An underwater dredger gathers silt with a 300 mm auger, whose two halves push toward the middle. This part is one piece of the right half's screw.

- It is welded to a core tube 76.1 mm in diameter.
- The right half is 262.5 mm long and makes one and a quarter turns.
- Seen from the side, the auger's top moves forward. Silt on this half must travel to the left.
- The pieces follow each other round the core and are welded end to end.
- Torque on the whole auger: 350 N·m, 490 at peak, at 60 rpm.
- Sand and stones in fresh water.
- 20 machines a year.

The direction of turning and of travel together call for a left-hand screw. One and a quarter turns in 262.5 mm is a pitch of 210 mm.

I split the screw into equal quarter turns. Five of them fill the half, and each is small enough to press in one stroke from a flat sector between a pair of shaped tools. At 100 pieces a year one simple tool is worth having; a full turn would need a much deeper one. The flat blank is a sector of about 83°, with radii near 55 and 167 mm.

The plate is 5 mm S355, which leaves something to wear away and still welds readily to the core. The inner edge stands 0.2 mm off the tube, and each piece spans 89.8°, so neighbours meet with a narrow gap for the weld. The outer edge runs at 150 mm radius.

The model, in FreeCAD:

```python
"""Right flight."""

import math
import FreeCAD as App
import Part
from FreeCAD import Vector

SIDES = (-1, 1)  # the plate's lower and upper face, along the axis
AUGER_R = 150
AUGER_PITCH = 210
FLIGHT_T = 5
FLIGHT_SPAN = 90
CORE_D = 76.1


def spline(points):
    """A smooth edge through the points."""
    curve = Part.BSplineCurve()
    curve.interpolate(points)
    return curve.toShape()


def helicoid(radii, faces, hand, span):
    """A screw surface's solid: between two heights at each radius, through span degrees."""
    low, high = [[Vector(r, 0, z) for r, z in zip(radii, face)] for face in faces]
    profile = Part.Wire([
        spline(low),
        Part.LineSegment(low[-1], high[-1]).toShape(),
        spline(high[::-1]),
        Part.LineSegment(high[0], low[0]).toShape(),
    ])
    path = Part.Wire(Part.makeHelix(AUGER_PITCH, AUGER_PITCH * span / 360, AUGER_R, 0, hand < 0))
    return path.makePipeShell([profile], True, True)  # solid, Frenet


def flight_half(r):
    """Half the flight's thickness along the axis, at radius r."""
    return FLIGHT_T / 2 * math.hypot(1, AUGER_PITCH / (2 * math.pi * r))


FLIGHT_ROOT = CORE_D / 2 + 0.2
hand = -1

radii = [FLIGHT_ROOT + (AUGER_R - FLIGHT_ROOT) * k / 6 for k in range(7)]

result = helicoid(radii, [[s * flight_half(r) for r in radii] for s in SIDES], hand, FLIGHT_SPAN - 0.2)
Part.show(result)
```
